We need a layer between a quadcopter's flat underside and the battery pack that is strapped against it. Take the centre of the underside as datum, x across and y toward the tail.

Screw heads 5.7 mm across stand 1.65 mm proud at (±19, ±32), (±34, ±41), (±20, 46), (±21.5, -52) and (±10, 50.5). Nuts 5.6 mm across stand 1.5 mm proud at (±23.5, ±23.5). The pack must touch none of them. An air slot 14 mm wide and 28 mm long lies at the centre and should stay mostly open. Two more, 8 mm wide and 14 mm long, lie at (0, ±32). The underside is at least 62 mm wide here.

Two 20 mm straps pull the pack up within y ±21.5. The craft lands on the pack, with up to 70 N. The pack must not slide, and it comes off after each flight while this part stays on. Dry outdoor use, up to 35 °C. 400 a year.

The part has to grip the pack and hold it off the metal. EPDM does both and stands the weather. At 3 mm thick it keeps the pack 1.35 mm clear of the tallest heads. Over roughly 2,600 mm² a 70 N landing presses it with only 0.027 MPa, so that gap stays.

The outline follows the free area. It is 58 mm wide in the middle, under the straps, but only up to y ±19, which passes the nuts by 1.7 mm. Beyond that it narrows to 30 mm and passes the nearest screw heads by 1.15 mm. It ends at y ±46, short of the heads at 50.5. A window over the centre slot alone would have rubber all round it, so the strapped pack would shut it and no air would get through. Opening it to the sides wouldn't help, for the two straps come down there and leave at most 3 mm free. So a lane 14 mm wide runs along the pad and uncovers all three slots. That gives the air two ways out of 14 x 3 mm, at the front and the rear. The straps also cross the centre slot on its upper side and leave at most 3 mm of its length free, so most of the air must take the two slots at y ±32, which such a window would leave covered. A bridge 5 mm wide keeps the pad in one piece. It crosses the lane at y 17 to 22, between two slots, so it covers neither and each slot still has a way out.

A steel-rule die cuts the outline with its lane in one stroke from self-adhesive sheet. The adhesive keeps the pad on the craft when the pack comes off. All corners are rounded, so that none starts to peel.

The part in CadQuery (millimetres):

```python
"""Battery pad. z = 0 is the side toward the pack; the craft's underside lies at z = 3."""

import cadquery as cq

PAD_T = 3  # the pack lies against this rubber, 1.35 clear of the screw heads
# The air lane, 14 wide, is open at the front and the rear; the bridge from y 17 to 22 lies between two air slots and keeps the pad in one piece
PAD_OUTLINE = [(7, 17), (7, -46), (15, -46), (15, -19), (29, -19), (29, 19), (15, 19), (15, 46), (7, 46), (7, 22)]
CORNER_R = 3


def symmetric(half):
    """The corners of one half, continued down the other side."""
    return half + [(-x, y) for x, y in reversed(half) if x]


pad = (
    cq.Workplane("XY")
    .polyline(symmetric(PAD_OUTLINE))
    .close()
    .extrude(PAD_T)
    .edges("|Z")
    .fillet(CORNER_R)
)

result = pad
```
